Please stiffen a welded joint in a tree-climbing machine. A 20 mm tube, bent to a middle radius of 228 mm, lies level. From its underside a second 20 x 2 mm tube, cut square at the top, hangs straight down for 60 mm and then bends toward a wheel, whose middle is 128 mm below the level tube's middle line. The wheel is pressed against a stem on the inside of the curve and pushes outward with up to about 500 N.

The reinforcement goes on the inside of the curve, where both tubes' surfaces lie at a radius of 218 mm. It must stay clear of the hanging tube's bend. Two such joints a machine, 600 a year, painted and out in all weathers.

The outward push bends the hanging tube and stretches its inner side, so a sheet there works as a tension strap across the joint. I take 2 mm S235, the same thickness as the tube's wall, cut by laser and rolled to 216 mm inside, so that its outer face lies on both tubes at 218.

Its top edge runs along the level tube's middle height for 116 mm, which spreads the weld. From there it narrows in steps to 22 mm, just wider than the hanging tube, and ends 33 mm down, well above the bend.

Without it the weld under the level tube would take 500 N x 118 mm = 59 N m, or 127 MPa in a tube with a section modulus of 464 mm³, if it ran all round. With it the first unaided section is at its foot: 500 x 95 = 48 N m, or 102 MPa, in plain tube. The tapered outline avoids an abrupt end across the level tube.

By its foot alone, the sheet couldn't be welded well enough to the hanging tube. It touches that round tube along one line, and the foot's side edges stand 5 mm off it, so only about 10 mm of the foot takes a weld. A pull of up to 3 kN (59 N m over 20 mm) would put about 150 MPa on it, too much for a weld that shakes with the engine. So the sheet has an upright slot on its middle line, 8 mm wide and from 12 to 28 mm down, filled with weld onto the tube, besides the weld at the foot. That adds some 110 mm², which alone carries the pull at 27 MPa.

The hanging tube must change too, and I ask its designer for that. Its square end touches the level tube at two points only, and gapes by up to 10 mm on the inner and outer sides, where the push loads it. Cut it 4 mm longer, with a 20 mm saddle to fit the level tube, and grind that weld flush where the sheet covers it. Until the tube has its saddle, that weld can't run all round. The sheet fits the longer tube as it is, since its slot starts below the joint. The model below shows the sheet alone, and leaves out the hanging tube.

CAD program (CadQuery, mm):

```python
"""Inner gusset."""

import math
import cadquery as cq

TUBE = 20
WING_R = 228
GUSSET_T = 2
GUSSET_OUTLINE = [(-58, 0), (-58, -6), (-36, -13), (-20, -21), (-11, -33), (11, -33), (20, -21), (36, -13), (58, -6), (58, 0)]
INNER_GUSSET_R = WING_R - TUBE / 2 - GUSSET_T
GUSSET_SLOT = (8, 12, 28)  # width, and how far down it starts and ends; it is filled with weld onto the hanging tube


def outline(s):
    return [(s * math.tan(x / (r + GUSSET_T / 2)), z) for x, z in GUSSET_OUTLINE]


r = INNER_GUSSET_R

wedge = (
    cq.Workplane("XZ")
    .workplane(offset=r - 20)
    .polyline(outline(r - 20))
    .close()
    .workplane(offset=30)
    .polyline(outline(r + 10))
    .close()
    .loft(ruled=True)
)

wide, top, foot = GUSSET_SLOT
slot = (
    cq.Workplane("XZ")
    .workplane(offset=r - GUSSET_T)
    .center(0, -(top + foot) / 2)
    .slot2D(foot - top, wide, 90)
    .extrude(3 * GUSSET_T)
)

plate = (
    cq.Workplane("XY")
    .workplane(offset=-40)
    .circle(r + GUSSET_T)
    .circle(r)
    .extrude(45)
    .intersect(wedge)
    .cut(slot)
)

result = plate
```
